The front bearing of a servo motor, a 6204, is pushed into an aluminium shield from the rear against a shoulder, and this piece keeps it there. Take the bearing's rear face as zero. Its outer ring is 47 mm across and stands 0.15 mm proud of the shield, though the bearing may be up to 0.12 mm narrow. The piece may touch the outer ring only. A shaft collar 26 mm across turns in the middle. The pocket around is 71 mm across, with three M4 threads evenly spaced on a 58 mm circle. The winding begins 11 mm behind, and screw heads 4 mm high must fit in between. Axial shaft load is 70 N, at up to about 100 °C. 400 a year.

A flat ring does this job. It is laser-cut from S355, deburred and zinc plated; a turned piece would gain nothing, since no face needs a step.

The bore is 41 mm, which laps the bearing's outer ring by 3 mm all round and leaves 7.5 mm to the turning collar. The outside is 69 mm, 1 mm clear of the pocket a side. Three 4.5 mm holes match the M4 threads.

The sheet is 2.66 mm thick. With the screw heads it stands 6.7 mm behind the bearing, and over 4 mm remain to the winding.

The screws pull the ring down on the bearing before it can reach the shield. In a pocket cut to its nominal depth, even the narrowest bearing still stands 0.03 mm proud and is clamped. At 1.5 N m each screw pulls about 1.9 kN, far above the 70 N load.

CAD program (CadQuery, mm):

```python
"""Bearing keeper."""

import cadquery as cq

CLEARANCE = {3: 3.4, 4: 4.5, 5: 5.5}
FRONT_SHOULDER_D = 41
KEEPER_D = 69
KEEPER_T = 2.66
KEEPER_CIRCLE = 58
KEEPER_SCREW = 4

result = (
    cq.Workplane("XY")
    .circle(KEEPER_D / 2)
    .circle(FRONT_SHOULDER_D / 2)
    .polarArray(KEEPER_CIRCLE / 2, 30, 360, 3)
    .circle(CLEARANCE[KEEPER_SCREW] / 2)
    .extrude(KEEPER_T)
)
```
